On top of a fibre connector a release tab slides 3 mm back and forth, and this small part keeps it down, guides it and stops it, against a hand's pull of 60 N. Heights are from the connector's axis and lengths from this part's centre: the body's roof spans 1.5 to 3.35 mm, with two openings 3.5 long and 1.1 wide, their outer walls 3.05 apart, above a room for fibres; a block on the roof, 1.75 to 2.6 behind centre, gives a rest at 4.75. The tab, with its underside at 3.5, has a 3.7 wide slot under a ledge at 4.7, in a recess 4.8 wide and 9.2 long plus its travel. A 1.2 spring runs lengthwise through the middle at 4.1. Users should see which way the tab moves; 400,000 a year, indoors.

An oval head, 9 × 4.6 × 1 mm, lies 0.05 mm above the tab's ledge, so the tab slides but can hardly lift. A raised double arrow in a sunk field shows the movement.

Two legs rather than one leave 1.5 mm between them for the spring. Each is 3.4 mm long and 0.75 thick. The tab's slot end bears on both over 1.2 mm of height: 60 N / (2 × 0.75 × 1.2 mm²) = 33 MPa.

Each leg has a 0.3 mm barb that hooks under the roof. On fitting, the legs bend inward by 0.275 mm over 3.35 mm, a strain of 1.5 × 0.75 × 0.275 / 3.35² = 2.8 %, which acetal takes for a single snap. Over the barbs they measure 3.6 mm and so pass the tab's slot. The barbs need room to click: the body has 3.25 mm from the block's top to the roof's underside, and with legs of exactly that length a few hundredths of moulding error can keep them from springing out. So the barbs' upper faces lie 0.1 mm below the roof, at 1.4, and from head to barb the legs measure 3.35 mm. The head can rise to 0.15 mm above the ledge, which still keeps the tab down. The mould parts lengthwise to free the barbs, and a slide forms the arrow.

CAD program (CadQuery, mm):

```python
"""Guide button."""

import cadquery as cq

BARB = 0.3
ROOM_H = 1.5
OVAL_Z = 4.75
OVAL_L = 9
OVAL_W = 4.6
OVAL_T = 1.0
FIELD_DEPTH = 0.25
LEGS_W = 3
LEG_L = 3.4
LEG_T = 0.75
HOOK_Z = ROOM_H - 0.1  # the barbs' upper faces, with room to spring out under the roof
FOOT_Z = ROOM_H - 0.8

leg = LEGS_W / 2
button = cq.Workplane("XY", origin=(0, 0, OVAL_Z)).ellipse(OVAL_L / 2, OVAL_W / 2).extrude(OVAL_T)

# Sunk field with a raised double arrow, the way the tab slides
field = (
    cq.Workplane("XY", origin=(0, 0, OVAL_Z + OVAL_T))
    .ellipse(OVAL_L / 2 - 0.8, OVAL_W / 2 - 0.6)
    .polyline([
        (1.2, -0.4), (1.2, -1.1), (3.3, 0), (1.2, 1.1), (1.2, 0.4),
        (-1.2, 0.4), (-1.2, 1.1), (-3.3, 0), (-1.2, -1.1), (-1.2, -0.4),
    ])
    .close()
    .extrude(-FIELD_DEPTH)
)
button = button.cut(field)

# Two broad legs pass through the tab and stop it, flank its spring, and snap into the body
one_leg = (
    cq.Workplane("YZ")
    .polyline([
        (leg - LEG_T, OVAL_Z), (leg - LEG_T, ROOM_H), (leg - LEG_T + 0.1, FOOT_Z), (leg - 0.05, FOOT_Z),
        (leg + BARB, HOOK_Z - 0.15), (leg + BARB, HOOK_Z), (leg, HOOK_Z), (leg, OVAL_Z),
    ])
    .close()
    .extrude(LEG_L / 2, both=True)
)

result = button.union(one_leg).union(one_leg.mirror("XZ"))
```
